- Softens the nose of a robotic mower where it meets trees, pots and furniture: 9 kg at 0.3 m/s, or 0.4 J a knock, many times a day.
- It sits on the outer shell, whose wall is 3.5 mm thick and ends 50 mm above the ground.
- Rim of the shell, in mm from the blade axis, x toward the tail: (-241.6, 0), (-228.5, ±90), (-184, ±146.5), (-105, ±163.5), (-55, ±169), (0, ±173.7). The wall rises almost upright.
- The nose and both front corners need cover, back to about x = -40.
- An opening for the charging dock begins 98 mm above the ground and must stay free.
- Nothing may stand out sideways beyond 174 mm, or hang lower than 45 mm above the ground.
- Sun, rain and frost, for years. 20,000 a year.

EPDM stands sun, ozone and frost, and takes small knocks without marks. A strip pressed to the shell's curve lies on it without tension, whereas a straight extrusion would pull away at the corners.

The band is 30 mm high, from the rim up to 80 mm above the ground, so it stays 18 mm below the dock's opening. It is 6.1 mm thick at the bottom and 5.1 mm at the top.

A lip, 2 mm thick, hooks under the rim and reaches 6.5 mm inward, past the 3.5 mm wall. It sets the height when the strip is bonded on, and stops a kerb from peeling the lower edge upward. It ends 48 mm above the ground.

Toward the tail the shell grows wider, so the band gets thinner there. It runs out in tongues about 2 mm thick at the rim and 4 mm at the top, and stays within the 174 mm.

The part in build123d (millimetres):

```python
"""Front bumper."""

import math
from functools import cache
from build123d import *

DRAFT = 1
RIM_Z, ROOF_Z = 50, 227  # heights
STATIONS = [
    ((-241.6, 0), (6, 153), (-206, 0, 169), (-150, 0, 211), (-55, 0)),
    ((-238, 48), (6, 153), (-203, 42, 169), (-148, 32, 211), (-55, 22)),
    ((-228.5, 90), (7, 153), (-194, 76, 168), (-141, 58, 211), (-53, 42)),
    ((-210.5, 125), (8, 155), (-179, 101, 168), (-129, 78, 211), (-47, 57)),
    ((-184, 146.5), (8.5, 159), (-158, 114, 170), (-112, 91, 212), (-36, 68)),
    ((-150, 157.5), (10, 165), (-130, 122, 175), (-90, 101, 214), (-21, 75)),
    ((-105, 163.5), (12, 176), (-92, 131, 185), (-61, 112, 217), (-2, 79)),
    ((-55, 169), (10, 191), (-46, 141, 199), (-25, 122, 221), (21, 81)),
    ((0, 173.7), (6.5, 207), (5, 150, 213), (18, 131, 224), (48, 82)),
    ((55, 173.9), (5.5, 218), (57, 155, 222), (64, 135, 226), (80, 82)),
    ((115, 173.7), (5.5, 221), (115, 156, 224), (116, 136, 226), (120, 82)),
    ((168, 173.8), (5.5, 219), (166, 156, 223), (162, 136, 226), (158, 82)),
    ((204, 174), (5.5, 213), (200, 155, 221), (192, 135, 226), (184, 81)),
    ((226.5, 173.6), (5.5, 208), (216, 153, 219), (206, 133, 225), (199, 79)),
    ((237.5, 162), (6, 206), (225, 146, 218), (214, 127, 225), (208, 75)),
    ((246, 141), (6, 206), (231, 130, 218), (220, 114, 225), (213, 67)),
    ((251, 106), (5.5, 207), (236, 99, 220), (225, 87, 226), (216, 52)),
    ((253.3, 55), (5, 208), (239, 52, 221), (228, 46, 226), (217, 27)),
    ((253.8, 0), (5, 208), (240, 0, 221), (229, 0, 226), (217, 0))]
STRIP_H, STRIP_T, STRIP_END = 30, 6.2, (-53, -39)
STRIP_LIP, STRIP_LIP_END = (6.5, 2), (-38, -34)  # under the shell's rim: how far it reaches in, and its thickness


def slope(degrees):
    return math.tan(math.radians(degrees))


def whole(half):
    """Both halves of an outline that is symmetric about y = 0."""
    return [*half, *((x, -y, r) for x, y, r in reversed(half) if y)]


def rect(x0, x1, y0, y1, r=0):
    return [(x0, y0, r), (x1, y0, r), (x1, y1, r), (x0, y1, r)]


def outline(corners, z=0, grow=0):
    """A closed wire through corners (x, y) or (x, y, radius), moved outward by grow."""
    if sum(a[0] * b[1] - a[1] * b[0] for a, b in zip(corners, [*corners[1:], corners[0]])) < 0:
        corners = corners[::-1]
    points, up, bends = [Vector(c[0], c[1], z) for c in corners], Vector(0, 0, 1), []
    for k, corner in enumerate(corners):
        come, go = (points[k] - points[k - 1]).normalized(), (points[(k + 1) % len(points)] - points[k]).normalized()
        turn = math.atan2(come.cross(go).Z, come.dot(go))
        out = (come + go).normalized().cross(up)
        tip = points[k] + out * (grow / math.cos(turn / 2))
        r = max(corner[2] + math.copysign(1, turn) * grow, 0.2) if corner[2:] and corner[2] else 0
        run = r * abs(math.tan(turn / 2))
        bends.append((tip - come * run, tip - out * math.copysign(r / math.cos(turn / 2) - r, turn), tip + go * run) if r else (tip,))
    edges = []
    for bend, following in zip(bends, [*bends[1:], bends[0]]):
        if len(bend) == 3:
            edges.append(Edge.make_three_point_arc(*bend))
        if (following[0] - bend[-1]).length > 1e-6:
            edges.append(Edge.make_line(bend[-1], following[0]))
    return Wire(edges)


def sketch(corners, z=0, grow=0):
    return Face(outline(corners, z, grow))


def section(points):
    """A half section (radius, z) to revolve."""
    return Plane.XZ * sketch(points)


def prism(corners, z0, z1, grow=0, draft=DRAFT):
    """An outline drawn from z0 to z1, narrowing by the draft."""
    if not draft:
        return Solid.extrude(sketch(corners, z0, grow), (0, 0, z1 - z0))
    return Solid.make_loft([outline(corners, z0, grow), outline(corners, z1, grow - abs(z1 - z0) * slope(draft))], ruled=True)


def keep(solid):
    add(solid, mode=Mode.INTERSECT)


def meridian(station):
    """The control points from the rim up to the flat top: a line, three rounded knuckles, a line."""
    rim, (inward, high), shoulder, brow, top = station
    foot, b, c, end = Vector(*rim, RIM_Z), Vector(shoulder), Vector(brow), Vector(*top, ROOF_Z)
    a = Vector(*rim, high) + (Vector(b.X, b.Y) - Vector(rim)).normalized() * inward
    return [foot, a + (foot - a).normalized() * 16, a, (a + b) / 2, b, (b + c) / 2, c, (c + end) / 2, end]


def bearing_of(rows, i, j):
    """The way round the shell at a control point, and the lengths of the steps before and after it."""
    before, after = rows[i][j] - rows[i - 1][j], rows[(i + 1) % len(rows)][j] - rows[i][j]
    return (before.normalized() * after.length + after.normalized() * before.length).normalized(), before.length, after.length


@cache
def net(depth):
    """All meridians round the shell, so deep under its outer face."""
    half = [meridian(s) for s in STATIONS]
    rows, sunk = [*half, *([Vector(p.X, -p.Y, p.Z) for p in row] for row in half[-2:0:-1])], []
    for i, row in enumerate(rows):
        legs = [bearing_of(rows, i, j)[0].cross(row[k + 1] - row[k]).normalized() for j, k in ((0, 0), (1, 0), (3, 2), (5, 4), (7, 6))]
        mitres = [(a + b) / (1 + a.dot(b)) for a, b in zip(legs[1:], legs[2:])]
        ways = [Vector(legs[0].X, legs[0].Y), legs[1], mitres[0], legs[2], mitres[1], legs[3], mitres[2], legs[4], Vector(legs[4].X, legs[4].Y, -1)]
        sunk.append([p + way * depth for p, way in zip(row, ways)])
    return sunk


def rim_band(z0, z1, outer, inner):
    """A band round the skirt between two heights, between two depths under the skin."""
    def ring(z, depth):
        half = [row[0] + (row[1] - row[0]) * ((z - RIM_Z) / (row[1].Z - RIM_Z)) for row in net(depth)[:9]]
        return [*(Vector(p.X, -p.Y, z) for p in half[:0:-1]), *(Vector(p.X, p.Y, z) for p in half)]

    def band(z, out):
        a, b = ring(z, out), ring(z, inner)
        return Wire([Edge.make_spline(a), Edge.make_line(a[-1], b[-1]), Edge.make_spline(b[::-1]), Edge.make_line(b[0], a[0])])
    return Solid.make_loft([band(z0, outer[0]), band(z1, outer[1])], ruled=True)


def turned(points):
    with BuildPart() as part:
        revolve(section(points))
    return part.part


def ring(inner, outer, z0, z1):
    return turned(rect(inner / 2, outer / 2, z0, z1))


(reach, thick), (inner_end, outer_end) = STRIP_LIP, STRIP_LIP_END
with BuildPart() as lip:
    add(rim_band(RIM_Z - thick, RIM_Z, (-1.5, -1.5), reach))
    keep(prism(whole([(-260, 180, 0), (outer_end, 180, 0), (outer_end, 167, 0), (inner_end, 163, 0), (inner_end, 100, 0)]), 40, 100, draft=0))
with BuildPart() as bumper:
    add(rim_band(RIM_Z, RIM_Z + STRIP_H, (-STRIP_T, 1 - STRIP_T), -0.1))
    keep(prism(whole([(-260, 180, 0), (-120, 180, 0), (-120, 170, 0), (STRIP_END[0], 173.2, 0), (STRIP_END[0] + 0.5, 171.4, 0), (STRIP_END[1], 172.4, 0), (STRIP_END[1], 100, 0)]), 40, 100, draft=0))
    add(lip.part)

result = bumper.part
```
